The front half of a folding fly swatter's handle, rated V-0, is needed 100,000 times a year; sizes run from the pivot axis (y up) and the parting plane (z forward). The head's 17 mm shaft turns 180° in it, with its hub at z 14.5, a steel track at z -4.15 and a 50° stop lug, 5 high, at radius 10.9 to 14.6; four 4 mm balls at radius 11.75 press on the track, 17.6 N each, from springs 3.8 x 8.5, and 15 N may push the head 208 up. It also takes boards 24 wide at z 2.7 and 20 wide at z 7.5, a 21 mm display bezel at y -52, an 87 x 15 lamp cover at -109, an 18.6 x 67 cell at -203.5, a slider at -104, a 69 mm trigger at -160, USB-C at -130, two 1.4 mm leads to the head's grid, gripped at -25, a hanging loop and the rear half.

The pivot decides this shell. The push gives 15 x 208 = 3,120 N mm; if the sleeve alone took it, each end would bear 3,120 / 17.3 = 180 N. So the bore, 17.2 mm at its inner end, is unbroken over 17.3 mm behind the 1.2 mm chamfer at its mouth, with about 2 mm of wall, and 1.1 mm beside the springs.

The lug runs in a groove outside the bore. It spans 230 degrees, the lug's 50 plus 180 of travel, and a second recess beside it leaves two 14 degree stop ribs. Four blind barrels, open to the back, take springs and balls, which press on the steel track and not on plastic.

It is moulded in V-0 ABS with a straight pull. The slider, trigger, socket and loop openings therefore lie across the parting plane, half in each shell, and need no slides. Walls are 2 mm. Ribs carry the main board and cradle the cell, and bosses take the lamp board and the rear half's four screws. A lip 0.9 thick and 1.2 high locates the rear half and breaks off at the side openings.

CAD program (CadQuery, mm):

```python
"""Front shell."""

from math import asin, cos, radians, sin, sqrt, tan
import cadquery as cq

WALL = 2
DRAFT, RIB_DRAFT = 1, 0.5
PLAY = 0.2
SLIP = 0.15  # a side, where moulded pieces locate each other
LIP, LIP_H, RIB_T = 0.9, 1.2, 1.4  # step joint of the shells, and their ribs
PILOT_D = 1.7
BOARD_PILOT_D = 1.5
BOSS_D = 5
SOCKET_D = 7.6
RIM_H = 6
HANDLE_W, HANDLE_H, HANDLE_L = 35, 13, 251.5
HANDLE_ROUND, TAIL_R = 10, 15.5
HANDLE_Z = -20.5  # it lies behind the head
FRONT_DRUM_ROUND = 0.5
ROOM_H = HANDLE_H - WALL
DISPLAY_Y, BEZEL_D, WINDOW_D = -52, 21, 18
LAMP_Y, LAMP_L, LAMP_W = -109, 87, 15
WINDOW_T, LAMP_WALL = 2.3, 1.4
PROUD = 0.2
LEDGE_Z = HANDLE_H + PROUD - WINDOW_T
SLIDER_Y, SLIDER_L, SLIDER_W, SLIDER_STEP = -104, 25, 10, 4
RECESS_X, STEM_L, STEM_W = 16.6, 6, 4
TRIGGER_Y, TRIGGER_L, TRIGGER_W = -160, 69, 5.5
TRIGGER_TRAVEL = 0.8
FLANGE_X = 14
FLANGE_W = 7.5
LOOP_W = 15
CORD_D = 2.8
EYE_T = 3
RETURN_PITCH, POST_X, POST_W, POST_Z = 40, 13, 3.2, -1.6
POSTS = (TRIGGER_Y + RETURN_PITCH / 2, TRIGGER_Y - RETURN_PITCH / 2)
FOLD = 180
SHAFT_D = 17
SHAFT_PLAY = 0.1
ROOT_R = 1.2
DRUM_D, THRUST_Z, SLEEVE_END = 34, -RIM_H - HANDLE_Z, -4
RETAINER_Z = SLEEVE_END - SLIP
LUG_R, LUG_T, LUG_H, LUG_ANGLE, STOP_ANGLE = 14.6, 3.7, 5, 50, 14
GROOVE_Z = THRUST_Z - LUG_H - PLAY
BALL_D, BALLS, TRACK_R, DETENT_W, BARREL_D = 4, 4, 11.75, 2.4, 6.6  # all drop in at 0, 90 and 180 degrees
DETENTS = [(TRACK_R * cos(a), TRACK_R * sin(a)) for a in (radians(45 + 360 / BALLS * k) for k in range(BALLS))]
BALL_Z = RETAINER_Z + sqrt(BALL_D ** 2 - DETENT_W ** 2) / 2
DETENT_SPRING = dict(d=3.8, wire=0.7, coils=7, length=8.5, free=10)
SPRING_Z = BALL_Z + sqrt((BALL_D / 2) ** 2 - (DETENT_SPRING["d"] / 2 - DETENT_SPRING["wire"]) ** 2)
POCKET_Z = SPRING_Z + DETENT_SPRING["length"]
MAIN_W = 24
MAIN_T = 1.2
MAIN_Z = 1.5
MAIN_END = -168.5
STRIP_Z = 7.5
STRIP_TOP = -31.5
STRIP_SCREWS = [(0, -35.5), (0, -157.5)]
NECK_X = 9
NECK_Y = -25
FRONT_BRACE = 28
MID_SCREW, TAIL_SCREW = (0, -164.5), (0, -242.5)
GRID_LEAD_D = 1.4
GRIP_W = 1.1
SHELL_SCREWS = [(-NECK_X, NECK_Y, 0), (NECK_X, NECK_Y, 0), (*MID_SCREW, MAIN_Z), (*TAIL_SCREW, -EYE_T / 2)]  # z: the rear boss's face
STOP_RIBS = (TRIGGER_Y + 6, TRIGGER_Y - 6)
RIB_X, STRINGER_X, BOARD_RIBS, CELL_RIBS = 10.5, 12, (-58, -90, -120, POSTS[0]), (POSTS[1], -225)
CELL_D = 18.6
CELL_L = 67
CELL_Y = -203.5
USB_Y, USB_X, USB_HOLE, USB_GRIP = -130, -16.6, (9.4, 4), (13, 7)  # USB-C receptacle and the grip of its plug


def peg(d, tip, root, at=((0, 0),), draft=RIB_DRAFT):
    """Drafted bosses or holes at the given points, d across at z = tip and widening toward z = root."""
    height = abs(root - tip)
    cone = cq.Solid.makeCone(
        d / 2, d / 2 + height * tan(radians(draft)), height, cq.Vector(0, 0, tip), cq.Vector(0, 0, root - tip)
    )
    return cq.Workplane("XY").pushPoints(at).eachpoint(lambda loc: cone.moved(loc))


def sector(inner, outer, start, angle, z, end, taper):
    """A piece of a ring, drawn at z and narrowing toward z = end by the taper."""
    first, last = radians(start), radians(start + angle)
    middle = (first + last) / 2

    def polar(r, a):
        return (r * cos(a), r * sin(a))

    wires = []
    for level, inset in ((z, 0), (end, abs(end - z) * tan(radians(taper)))):
        near, far = inner + inset, outer - inset
        near_turn, far_turn = asin(inset / near), asin(inset / far)
        wires.append(
            cq.Workplane("XY", origin=(0, 0, level))
            .moveTo(*polar(far, first + far_turn))
            .threePointArc(polar(far, middle), polar(far, last - far_turn))
            .lineTo(*polar(near, last - near_turn))
            .threePointArc(polar(near, middle), polar(near, first + near_turn))
            .close()
            .val()
        )
    return cq.Workplane(obj=cq.Solid.makeLoft(wires))


def rib(work, places, root, height, length):
    """Ribs that hang from their root on a workplane."""
    half = RIB_T / 2
    tip = half - height * tan(radians(RIB_DRAFT))
    for x in places:
        work = work.polyline(
            [(x - half, root), (x + half, root), (x + tip, root - height), (x - tip, root - height)]
        ).close()
    return work.extrude(length)


def handle_plan(inset):
    half, end, r = HANDLE_W / 2 - inset, inset - HANDLE_L, TAIL_R - inset
    return (
        cq.Workplane("XY")
        .moveTo(half, 0)
        .threePointArc((0, half), (-half, 0))
        .lineTo(-half, end + r)
        .tangentArcPoint((r, -r))
        .lineTo(half - r, end)
        .tangentArcPoint((r, r))
        .close()
    )


def handle_body(inset):
    slab = handle_plan(inset).extrude(HANDLE_H - inset, taper=DRAFT)
    return slab.faces(">Z").edges().fillet(HANDLE_ROUND - inset)


def side_openings():
    """What the controls, the socket and the loop take out of the front shell's wall; the rear shell's are its mirror image."""
    reach, lean = HANDLE_W, radians(DRAFT)
    controls = (
        cq.Workplane("YZ", origin=(FLANGE_X, 0, 0))
        .moveTo(TRIGGER_Y, 0)
        .slot2D(TRIGGER_L + 2 * PLAY, TRIGGER_W + 2 * PLAY)
        .moveTo(SLIDER_Y, 0)
        .rect(STEM_L + 2 * SLIDER_STEP + 4 * PLAY, STEM_W + 2 * PLAY)
        .extrude(reach)
    )
    recess = (
        cq.Workplane(cq.Plane((RECESS_X, SLIDER_Y, 0), (0, 1, 0), (cos(lean), 0, -sin(lean))))
        .slot2D(SLIDER_L + 2 * SLIDER_STEP + 3 * PLAY, SLIDER_W + 2 * PLAY)
        .val()
    )
    recess = cq.Workplane(obj=cq.Solid.extrudeLinear(recess, [], cq.Vector(reach, 0, 0)))
    usb = (
        cq.Workplane("YZ", origin=(-FLANGE_X, USB_Y, 0))
        .rect(*USB_HOLE)
        .extrude(-reach)
        .edges("|X")
        .fillet(1.2)
    )
    grip = (
        cq.Workplane(cq.Plane((USB_X, USB_Y, 0), (0, 1, 0), (-cos(lean), 0, -sin(lean))))
        .rect(*USB_GRIP)
        .val()
    )
    grip = cq.Workplane(obj=cq.Solid.extrudeLinear(grip, [], cq.Vector(-reach, 0, 0))).edges("|X").fillet(1)
    cords = (
        cq.Workplane("XZ", origin=(0, TAIL_SCREW[1] - SOCKET_D / 2 - PLAY, 0))
        .rarray(LOOP_W - CORD_D, 1, 2, 1)
        .circle(CORD_D / 2 + 0.05)
        .extrude(reach)
    )
    return controls.union(recess).union(usb).union(grip).union(cords)


def shell_lip(play):
    """The front shell's lip, broken at the side openings; with play, the rear shell's rebate."""
    top, end = SLIDER_Y + SLIDER_L, TRIGGER_Y - TRIGGER_L / 2 - WALL
    gap = LOOP_W + 2 * (WALL - play)
    breaks = (
        cq.Workplane("XY")
        .moveTo(HANDLE_W / 2, (top + end) / 2)
        .rect(4 * WALL, top - end - 2 * play)
        .pushPoints([(-HANDLE_W / 2, USB_Y), (0, -HANDLE_L)])
        .rect(gap, gap)
        .extrude(-WALL)
    )
    return (
        handle_plan(WALL - LIP - play)
        .extrude(-LIP_H - play)
        .cut(handle_plan(WALL + play).extrude(-LIP_H - play))
        .cut(breaks)
    )


def shell_ribs(board_z):
    """Cell cradle and board ribs, drawn for a shell above the parting; the board lies on them at z = board_z."""
    edge_x, stop_x = MAIN_W / 2 + PLAY, FLANGE_X - TRIGGER_TRAVEL
    bounds = handle_body(WALL / 2).union(
        cq.Workplane("XY", origin=(0, MAIN_END, -MAIN_Z)).box(
            MAIN_W, -MAIN_END, 2 * MAIN_Z, centered=(True, False, False)
        )
    )
    ribs = rib(
        cq.Workplane("YZ", origin=(-HANDLE_W / 2, 0, 0)),
        BOARD_RIBS + STOP_RIBS + CELL_RIBS,
        HANDLE_H,
        HANDLE_H + MAIN_Z,
        HANDLE_W,
    )
    top_x = RIB_X - (HANDLE_H + MAIN_Z) * tan(radians(RIB_DRAFT))
    ribs = ribs.cut(
        cq.Workplane("XZ", origin=(0, MAIN_END, 0))
        .polyline([(-RIB_X, -MAIN_Z), (RIB_X, -MAIN_Z), (top_x, HANDLE_H), (-top_x, HANDLE_H)])
        .close()
        .extrude(MAIN_END)
    )
    ribs = ribs.cut(
        cq.Workplane("XY", origin=(0, MAIN_END, board_z - HANDLE_H)).box(
            2 * edge_x, -MAIN_END, HANDLE_H, centered=(True, False, False)
        )
    )
    ribs = ribs.cut(
        cq.Workplane("XZ", origin=(0, CELL_Y + CELL_L / 2, 0)).circle(CELL_D / 2 + SLIP).extrude(CELL_L)
    )
    # the trigger's flange stops on the two ribs beside its switch
    stop = (
        cq.Workplane("XY")
        .box(3 * WALL, 2 * RIB_T, FLANGE_W / 2 + PLAY + MAIN_Z, centered=(False, True, False))
        .rotate((0, 0, 0), (0, 1, 0), RIB_DRAFT)
    )
    for x, y in [(stop_x, y) for y in STOP_RIBS] + [(POST_X - PLAY, y) for y in POSTS]:
        ribs = ribs.cut(stop.translate((x, y, -MAIN_Z)))
    return ribs.intersect(bounds)


def drum_body(inset, height, radius):
    """The handle's plain round end about the pivot."""
    drum = peg(DRUM_D - 2 * inset, height - inset, 0, draft=DRAFT)
    if radius > inset:
        drum = drum.edges(">Z").fillet(radius - inset)
    return drum


def shell_half(drum_z, drum_round, board_z, brace):
    """What both shells share, drawn above the parting."""
    shell = (
        drum_body(0, drum_z, drum_round)
        .union(handle_body(0))
        .cut(handle_body(WALL))
        .cut(side_openings())
        .cut(drum_body(WALL, drum_z, drum_round))
        .union(shell_ribs(board_z))
    )
    # three ribs brace the neck bosses
    root = ROOM_H + PLAY
    shell = shell.union(rib(cq.Workplane("YZ", origin=(-NECK_X, 0, 0)), [NECK_Y], root, root, 2 * NECK_X))
    return shell.union(
        rib(cq.Workplane("XZ", origin=(0, STRIP_TOP + 0.5, 0)), [-NECK_X, NECK_X], root, root, -brace)
    )


def lamp_plan(outset, z):
    return (
        cq.Workplane("XY", origin=(0, LAMP_Y, z))
        .slot2D(LAMP_L + 2 * outset, LAMP_W + 2 * outset, 90)
    )


seat = STRIP_Z + LAMP_WALL
board_z = MAIN_Z + MAIN_T
bore = SHAFT_D + 2 * SHAFT_PLAY
shell = shell_half(THRUST_Z, FRONT_DRUM_ROUND, board_z, FRONT_BRACE).union(shell_lip(0))

# the drum's floor carries the sleeve and the balls' barrels; the upper barrels are tied to the wall
shell = (
    shell.union(peg(2 * (LUG_R + WALL), POCKET_Z - PLAY, THRUST_Z - WALL / 2, draft=DRAFT / 2))
    .union(peg(bore + 2 * WALL, SLEEVE_END, GROOVE_Z))
    .union(peg(BARREL_D, SLEEVE_END, GROOVE_Z, DETENTS))
)
for middle in (45, 135):
    shell = shell.union(
        sector(TRACK_R, HANDLE_W / 2 - WALL + 0.3, middle - 10, 20, -LIP_H, GROOVE_Z, -RIB_DRAFT)
    )
shell = shell.cut(peg(DETENT_SPRING["d"] + SLIP, POCKET_Z, SLEEVE_END, DETENTS))
shell = shell.cut(peg(bore, SLEEVE_END, THRUST_Z))
shell = shell.faces(">Z").edges(cq.selectors.RadiusNthSelector(0)).chamfer(ROOT_R)

# the lug's groove and a core beside it leave two stop ribs
start, spare = 90 - LUG_ANGLE / 2, 90 - LUG_ANGLE / 2 - STOP_ANGLE
for angles in ((start, LUG_ANGLE + FOLD), (-spare, 2 * spare)):
    shell = shell.cut(sector(LUG_R - LUG_T - 0.3, LUG_R + 0.3, *angles, THRUST_Z, GROOVE_Z, RIB_DRAFT))

# posts for the trigger's springs; they also catch an end that is pressed hard
post_h = ROOM_H - 0.8 - POST_Z
flare = 2 * post_h * tan(radians(RIB_DRAFT))
shell = shell.union(
    cq.Workplane("XY", origin=(0, 0, ROOM_H - 0.8))
    .pushPoints([(POST_X - RIB_T / 2, y) for y in POSTS])
    .rect(RIB_T + flare, POST_W + flare)
    .extrude(-post_h, taper=RIB_DRAFT)
)

# display well and lamp opening
shell = (
    shell.union(
        cq.Workplane("XY", origin=(0, DISPLAY_Y, seat)).circle(BEZEL_D / 2 + 1.6).extrude(ROOM_H + PLAY - seat)
    )
    .union(lamp_plan(LAMP_WALL, seat).extrude(ROOM_H + PLAY - seat))
    .cut(peg(BEZEL_D + 2 * SLIP, LEDGE_Z, HANDLE_H, [(0, DISPLAY_Y)]))
    .cut(peg(WINDOW_D - 2.5, seat, LEDGE_Z, [(0, DISPLAY_Y)]))
    .cut(lamp_plan(SLIP, seat).extrude(HANDLE_H - seat, taper=DRAFT))
)

# two stringers bridge the side openings
shell = shell.union(
    rib(
        cq.Workplane("XZ", origin=(0, BOARD_RIBS[1], 0)),
        [-STRINGER_X, STRINGER_X],
        ROOM_H,
        ROOM_H - FLANGE_W / 2 - 2 * PLAY,
        BOARD_RIBS[1] - STOP_RIBS[1],
    )
)

# this slot grips both grid leads, and the rear shell's rib shuts it
shell = shell.cut(
    cq.Workplane("XY", origin=(0, NECK_Y, 0)).box(
        GRIP_W, 2 * RIB_T, 2 * GRID_LEAD_D + PLAY, centered=(True, True, False)
    )
)

# screw bosses, and the ribs that tie two of them and stop the cell's ends
for y, way, z in ((MID_SCREW[1], 1, board_z), (TAIL_SCREW[1], -1, EYE_T / 2)):
    end = CELL_Y + way * (CELL_L / 2 + 2 * PLAY)
    shell = shell.union(
        cq.Workplane("XY", origin=(0, (y + end) / 2, ROOM_H))
        .rect(RIB_T, abs(y - end))
        .extrude(z - ROOM_H, taper=RIB_DRAFT)
    )
for x, y, z in SHELL_SCREWS:
    tip = board_z if z == MAIN_Z else z
    shell = shell.union(peg(BOSS_D, tip, ROOM_H + PLAY, [(x, y)]))
    shell = shell.cut(peg(PILOT_D, ROOM_H - 0.5, tip, [(x, y)]))
shell = shell.union(peg(BOSS_D, STRIP_Z, ROOM_H, STRIP_SCREWS))
shell = shell.cut(peg(BOARD_PILOT_D, HANDLE_H - 1, STRIP_Z, STRIP_SCREWS))

result = shell
```
